In a small kit car, each axle turns in two rails and needs something beside each rail to stop it sliding sideways. Distances are from the rail's outer face.

- It fits plain 2.0 mm wire, and turns with it.
- A flange of the rail overhangs the axle. Its underside is 3 mm above the axle's centre, and it reaches 8 mm out.
- The wheel's hub begins at 19 mm.
- A pupil pushes the part on and pulls it off with bare fingers, with the flange in place.
- It is set against a gauge, so it must stay wherever it is pushed.
- Side load: the car's weight, 0.9 N.
- Nominal gap to the rail: 0.6 mm.
- Yearly need: 80,000.

Fingers cannot get under the flange, so the part has to bring its grip out to them. It is a tube 10 mm long, with a collar 6 mm across and 1.2 mm thick at the outer end. With the nose 0.6 mm from the rail, the collar starts 1.4 mm past the flange. The body is 4.4 mm across and turns 0.8 mm below the flange.

It is moulded in PP. The bore is 2.2 mm, loose on the wire. Three ribs at the nose, 2.5 mm long with their lead-in, close it to 1.9 mm. They flatten on the wire and hold about 3 x 2.2 x 2.4 N = 16 N. That is many times the 0.9 N side load, yet still a push for fingers. The bore runs right through, so the sleeve can stop anywhere.

CAD program (build123d, mm):

```python
"""Sleeve. It locates an axle beside a rail. Its nose, z = 0, faces the rail."""

from build123d import *

DRAFT = 0.5  # degrees, on the outside of the body, which narrows toward the nose
LEAD_IN = 0.3
PRESS_D, RELIEF_D, GRIP_W, GRIP_RIBS = 1.9, 2.2, 0.3, 3
SLEEVE_GRIP_LEN = 2.5  # 16 N
SLEEVE_D, SLEEVE_LEN, COLLAR_D, COLLAR_T = 4.4, 10, 6, 1.2  # the collar stands out past the rail, for the fingers
ON_BASE = (Align.CENTER, Align.CENTER, Align.MIN)
UNDER_TOP = (Align.CENTER, Align.CENTER, Align.MAX)
FROM_AXIS = (Align.MIN, Align.CENTER)


def ribbed_bore(depth, grip_len, ribs=GRIP_RIBS):
    """The room for a 2 mm shaft, from its mouth at z = 0. The ribs begin at the mouth, with a lead-in."""
    with BuildPart() as bore:
        Cylinder(RELIEF_D / 2, depth, align=ON_BASE)
        with BuildSketch():
            with PolarLocations(0, ribs):
                Rectangle(RELIEF_D, GRIP_W, align=FROM_AXIS)
            Circle(PRESS_D / 2, mode=Mode.SUBTRACT)
        extrude(amount=grip_len, mode=Mode.SUBTRACT)
        Cone(PRESS_D / 2 + LEAD_IN, PRESS_D / 2, LEAD_IN, align=ON_BASE)
    return bore.part


with BuildPart() as sleeve:
    with BuildSketch(Plane.XY.offset(SLEEVE_LEN)):
        Circle(SLEEVE_D / 2)
    extrude(amount=-SLEEVE_LEN, taper=DRAFT)
    chamfer(sleeve.edges().group_by(Axis.Z)[0], LEAD_IN)
    with Locations((0, 0, SLEEVE_LEN)):
        Cylinder(COLLAR_D / 2, COLLAR_T, align=UNDER_TOP)
    fillet(sleeve.faces().filter_by(Plane.XY).sort_by(Axis.Z)[1].edges(), LEAD_IN)
    add(ribbed_bore(SLEEVE_LEN, SLEEVE_GRIP_LEN), mode=Mode.SUBTRACT)

result = sleeve.part
```
